- Holds a hub motor's fixed axle up into the arm that carries it, and must let the motor out from below.
- Datum: the axle's centre. The axle is 17 mm in diameter with two flats 14 mm apart, so the lower flat lies 7 mm below centre. The flats are 40 mm long.
- The arm is 39.5 mm wide along the axle. Its seat faces down, 6.5 mm below centre, in a recess 53 mm long across the axle.
- The seat has four M6 threads, 14 mm deep, at 22 mm along the axle by 34 mm across it.
- Everything, screw heads included, stays within 18 mm below the seat.
- Load: 16 N m of motor torque on the flats in either direction, and about 300 N up on the wheel, 60 mm to one side of the arm's middle.
- Near the floor, damp at times. 800 a year.

A flat plate does this job: 39.5 x 52 x 8 mm, laser-cut with 5 mm corners and four 6.6 mm holes. It meets the axle's flat 0.5 mm before it would reach the seat, so the screws squeeze the axle and not the arm.

The screws settle the material. At 5 N m an M6 pulls about 5/(0.2 × 0.006) = 4.2 kN, or 8.3 kN on each side. The flat is 9.6 mm wide, so the moment at mid-plate is 8.3 × (17 - 2.4) = 121 N m. Over a section of 39.5 × 8²/6 = 421 mm³ that is about 290 MPa. 6061 would yield at about 275; 7075-T6 stands about 500. At 10 N m even this plate would bend, so 5 N m is the limit, tightened crosswise.

The grip resists 16.7 kN × 4.8 mm = 80 N m before the axle tips off its flat, against 16 N m. Along the axle the lever is 20 mm, against the wheel's 18 N m.

The part in FreeCAD (millimetres):

```python
"""Axle clamp. The origin is the middle of its underside, 15 mm below the axle's centre; x runs along the axle, z up."""

import FreeCAD as App
import Part
from FreeCAD import Vector

PIN_L = 50
CLEVIS_T = 4
PIVOT_FLOAT = 0.5
BUSH_FLANGE = 1
CARRIER_W = PIN_L - 2 * (CLEVIS_T + BUSH_FLANGE) - PIVOT_FLOAT
CARRIER_R = 5
CLAMP_L = 52
CLAMP_T = 8
CLAMP_HOLES = (22, 34)
CLEAR = {3: 3.4, 4: 4.5, 5: 5.5, 6: 6.6, 8: 9}  # ISO 273 medium

clamp = Part.makeBox(CARRIER_W, CLAMP_L, CLAMP_T, Vector(-CARRIER_W / 2, -CLAMP_L / 2, 0))
corners = [e for e in clamp.Edges if e.BoundBox.ZLength > CLAMP_T / 2]
clamp = clamp.makeFillet(CARRIER_R, corners)

holes = [
    Part.makeCylinder(CLEAR[6] / 2, CLAMP_T + 2, Vector(x * CLAMP_HOLES[0] / 2, y * CLAMP_HOLES[1] / 2, -1))
    for x in (-1, 1)
    for y in (-1, 1)
]
clamp = clamp.cut(holes)

result = clamp
Part.show(result)
```
